Three upright copper bars pass through a horizontal steel wall between two compartments of a 415 V panel. They share one large window, so that the steel doesn't heat. This part closes the window round them. The datum is the middle bar's centre.

- Bars: at x = 0 and ±70, each 31 × 11 mm over its sleeve, the long side along x.
- Window: 214 × 54 mm, corners 5 mm, in 2 mm sheet.
- Four M4 threads in the sheet, at x = ±115, y = ±35.
- The bars are held elsewhere and may stand 2 mm off their places. They are threaded through after this part is fitted.
- It must insulate when dusty, at up to 90 °C beside the bars, and must not feed a fire.

One panel needs one; 120 are built a year.

The part carries no load. It has to stay an insulator next to hot copper, even with dust on it, so I take GPO-3 laminate, which resists both tracking and flame. A 3 mm sheet is stiff enough across the 54 mm window.

The outline is 246 × 86 mm and laps the steel by 16 mm all round. The screws stand in the middle of that lap, in 4.5 mm holes.

Each bar has its own 36 × 18 mm slot. That leaves 2.5 mm at the bar's edges and 3.5 mm at its faces: enough for bars that stand 2 mm off, and too narrow for a finger. The laminate between the slots is 34 mm wide and parts the phases.

All edges are square to the sheet, so it is routed and drilled flat in one setting. At 120 a year no tool is justified.

The part in FreeCAD (millimetres):

```python
"""Riser barrier."""

import FreeCAD as App
import Part
from FreeCAD import Vector

POLE_PITCH = 70
BAR_W = 30
BAR_T = 10
BARRIER_T, BARRIER_CLEAR, BARRIER_RIM = 3, 22, 16
CLEAR = {3: 3.4, 3.5: 4, 4: 4.5, 4.2: 4.8, 5: 5.5, 6: 6.6, 8: 9, 10: 11, 12: 13}


def drill(d, zs, at=((0, 0),)):
    return [Part.makeCylinder(d / 2, abs(zs[1] - zs[0]), Vector(x, y, min(zs))) for x, y in at]


def pad(w, h, r, zs, at=(0, 0)):
    """A rectangle with round corners, extruded between two z."""
    height = abs(zs[1] - zs[0])
    box = Part.makeBox(w, h, height, Vector(at[0] - w / 2, at[1] - h / 2, min(zs)))
    upright = [e for e in box.Edges if e.BoundBox.ZLength > height / 2]
    return box.makeFillet(r, upright)


def corners(w, h=None, middle=(0, 0)):
    return [(middle[0] + i * w / 2, middle[1] + j * (h or w) / 2) for i in (-1, 1) for j in (-1, 1)]


def bar_window(pitch):
    """Length and width of the one window through which three bars pass a steel wall."""
    return 2 * pitch + BAR_W + 2 * BARRIER_CLEAR, BAR_T + 2 * BARRIER_CLEAR


def barrier_screws(pitch):
    return corners(*(size + BARRIER_RIM for size in bar_window(pitch)))


pitch = POLE_PITCH

plate = pad(*(size + 2 * BARRIER_RIM for size in bar_window(pitch)), 4, (0, BARRIER_T))
windows = [pad(BAR_W + 6, BAR_T + 8, 3, (0, BARRIER_T), (k * pitch, 0)) for k in (-1, 0, 1)]
screws = drill(CLEAR[4], (0, BARRIER_T), barrier_screws(pitch))

result = plate.cut(windows + screws)
Part.show(result)
```
